This plate is the front face of a rail clamped across a cajon. Three drumming modules are screwed to it, and the musician moves them about. Positions are from the plate's centre, x along and z up.

- Each module lies flat on the face, held by two M3 × 12 screws 50 mm apart, with 7.5 mm of module and washer under their heads.
- The screws must fit every 10 mm from x −150 to +150, at z +15 or −15, except where a post's screw sits, and be worked from the front alone.
- Posts behind have M3 inserts at (−150, 0), (−140, 15), (45, 0), (140, −15) and (150, 0). Modules may cover these places.
- It fits between two flanges 54 mm apart; length up to 340 mm.
- Each module sheds 7 W into it and passes on blows of 30 N.
- It is carried to gigs, so weight counts.
- 50 a year.

Nobody can hold a nut behind the rail, so the plate itself carries the threads: 60 M3 holes in two rows. That sets the thickness. A 12 mm screw with 7.5 mm under its head has 4.5 mm left, and a 5 mm plate takes all of it, nine turns, without the tip coming through. A 3 mm sheet would give six.

Aluminium 6061-T6 holds such threads, spreads the modules' heat and weighs about 0.23 kg, a third of steel. The outline is laser cut; the holes are drilled and tapped, then the plate is powder coated white with its threads plugged.

The five screws into the posts are countersunk to 6.8 mm, so their heads lie flush and a module can sit over them. At 53.6 mm high, the plate has 0.2 mm of play to each flange. A middle row of 3.4 mm clear holes, 15 mm apart, takes in three of the post screws.

CAD program (build123d, mm):

```python
"""Rail plate. The outer rows are tapped, so that a module is moved from the front alone; the face screws lie flush under it.

Drawn lying on its back: the rail's upward z is y here, and the front face is at z = PLATE_T."""

from build123d import *

M3_CLEAR = 3.4
M3_SINK = 6.8
RAIL_L, RAIL_INSIDE, PLATE_PLAY = 324, 54, 0.2
PLATE_T = 5  # thick enough for the M3 threads of the outer rows
ROW, GRID, MID_GRID, GRID_END = 15, 10, 15, 150
SPACER_X = 45
FACE_SCREWS = [(-GRID_END, 0), (GRID - GRID_END, ROW), (GRID_END, 0), (GRID_END - GRID, -ROW), (SPACER_X, 0)]
TAPPED = [(x, z) for z in (ROW, -ROW) for x in range(-GRID_END, GRID_END + 1, GRID) if (x, z) not in FACE_SCREWS]
CUT = Mode.SUBTRACT

with BuildPart() as plate:
    with BuildSketch():
        RectangleRounded(RAIL_L, RAIL_INSIDE - 2 * PLATE_PLAY, 1)
        with Locations(*TAPPED):
            Circle(3 / 2, mode=CUT)  # M3
        with GridLocations(MID_GRID, 0, 2 * GRID_END // MID_GRID + 1, 1):
            Circle(M3_CLEAR / 2, mode=CUT)
    extrude(amount=PLATE_T)
    with Locations(*[(x, y, PLATE_T) for x, y in FACE_SCREWS]):
        CounterSinkHole(M3_CLEAR / 2, M3_SINK / 2, PLATE_T, 90)

result = plate.part
```
